- Keeps apart the inner rings of two angular contact bearings on a spindle with an overhung load.
- Bearings: 60 × 95 × 18, contact angle 25 degrees, mounted back to back. The inner rings are 72 outside; the shaft's shoulder, which the first one sits against, is 69 diameter.
- Shaft: 60 diameter, ground, turning with the spacer.
- A second spacer, between the outer rings, has a bore of 86 and is made to match. The difference in length between the two sets the preload.
- Up to 30 mm of shaft is free between the bearings.
- Load on the pair: 20 kg held about 170 mm in front of its middle. The spindle must tilt as little as possible.
- One per machine, 12 a year.

Tilt stiffness goes with the square of the distance between the bearings' pressure centres. Without a spacer that distance is 18 + 77.5 × tan 25°, about 54 mm. A spacer of 24 makes it 78, so the pair is about twice as stiff, and some of the free 30 mm is left.

The bore is 60.1. The spacer slides on easily and leaves the centring to the bearings. The outside is 69, equal to the shaft's shoulder, so the first ring is held alike on both sides. With its edges broken the spacer bears out to 68, not over the full face, which reaches 72. It stays 8.5 clear of the outer spacer.

Its end faces matter most. Both spacers are turned from C45 and then ground together, so they are parallel and differ only by what the preload needs. Steel also grows at the same rate as shaft and rings. Edges are broken by 0.5.

The model, in CadQuery:

```python
"""Roll inner spacer."""

import cadquery as cq

EDGE = 0.5  # lead-in and edge break

bearing = (60, 95, 18, 10, 18)  # bore, outside, width, ball, balls; 7012 pair
spacer = 24
abut = (69, 86)  # shoulders that the inner and the outer ring sit against

# Inner and outer spacer are ground together, and so set the preload.
bore = bearing[0] + 0.1
od = abut[0]

result = (
    cq.Workplane("XY")
    .circle(od / 2)
    .circle(bore / 2)
    .extrude(spacer)
    .faces("<Z or >Z")
    .edges()
    .chamfer(EDGE)
)
```
